To keep a 2 kg hinged cable cover shut on an indoor air conditioner, two cleats stand on the steel panel behind it, 4,000 a year. With the datum on the panel's face at the cover's mid-height and in line with the cleat's middle, the cover's inner face falls outward at 39° through a point 26.2 out and 65.3 up, where two M4 screws, 15.5 either side, enter square to it and are tightened to 1.5 N m from outside only. The panel is free from 47 on one side of the cleat's middle to 31 on the other, and up to 75 above the datum, and the cleat must be attached from the front.

The cleat gives the cover a firm seat and two fixed threads. It is laser cut from 1.5 galvanised steel, folded twice and powder coated with its panel; at 4,000 a year it gets no die.

A 22 high foot lies on the panel for spot welding. From it an arm rises square to the cover's slope, and a 30 long seat turns down along the cover's inner face. 

The seat's lower edge ends 57 above the datum and the foot begins at 41. So 16 of the foot stays open to the front for the welding electrode.

Two 5.4 holes, 31 apart, take M4 clinch nuts, as a loose nut could not be held behind a closed cover. They lie 19 from the upper bend and 11 from the free edge. The cleat is 55 wide and fits the free strip of panel.

The model, in OpenSCAD:

```openscad
// Cover cleat.

$fn = 96;
eps = 0.01;

T = 1.5;
TAB = 22;  // spot-weld flange
CLINCH_HOLE = 5.4;  // M4
COVER_OUT = 50;
COVER_BACK = 172;
COVER_FACE = 96;
HINGE_L = 55;
KNUCKLE = 3;
COVER_SLOPE = atan2((COVER_BACK - COVER_FACE) / 2, COVER_OUT - KNUCKLE);
CLEAT_SCREWS = [-15.5, 15.5];
CLEAT_SCREW_DOWN = 31;
CLEAT_SEAT = [12, 42];

BEND_IN = T;
BEND_OUT = BEND_IN + T;

SLOPE_DOWN = [-cos(COVER_SLOPE), -sin(COVER_SLOPE)];
SLOPE_OUT = [-sin(COVER_SLOPE), cos(COVER_SLOPE)];

// y and z of a point so far down the cover's top slope, and so far under its face.
function on_slope(down, under = 0) =
    [-KNUCKLE, COVER_BACK / 2] + SLOPE_DOWN * down - SLOPE_OUT * under;

function arc(centre, r, from, to, steps = 24) =
    [for (i = [0 : steps])
        let (a = from + (to - from) * i / steps)
        centre + r * [cos(a), sin(a)]];

corner = on_slope(CLEAT_SEAT[0], T);
root = corner[1] + corner[0] / tan(COVER_SLOPE);

// Centres of the two bends
root_bend = [-BEND_OUT, root - BEND_OUT * tan(COVER_SLOPE / 2)];
seat_bend = on_slope(CLEAT_SEAT[0] + BEND_OUT, T + BEND_OUT);

// Section of the folded sheet, in y and z
module section() {
    polygon(concat(
        [[0, root - TAB]],
        arc(root_bend, BEND_OUT, 0, COVER_SLOPE),
        arc(seat_bend, BEND_OUT, COVER_SLOPE, COVER_SLOPE + 90),
        [on_slope(CLEAT_SEAT[1], T), on_slope(CLEAT_SEAT[1], 2 * T)],
        arc(seat_bend, BEND_IN, COVER_SLOPE + 90, COVER_SLOPE),
        arc(root_bend, BEND_IN, COVER_SLOPE, 0),
        [[-T, root - TAB]]
    ));
}

module cleat() {
    screw = on_slope(CLEAT_SCREW_DOWN);
    difference() {
        rotate([90, 0, 90])
            linear_extrude(HINGE_L, center = true)
                section();
        for (x = CLEAT_SCREWS)
            translate([x, screw[0], screw[1]])
                rotate([COVER_SLOPE, 0, 0])
                    translate([0, 0, -2 * T - eps])
                        cylinder(d = CLINCH_HOLE, h = T + 2 * eps);
    }
}

cleat();
```
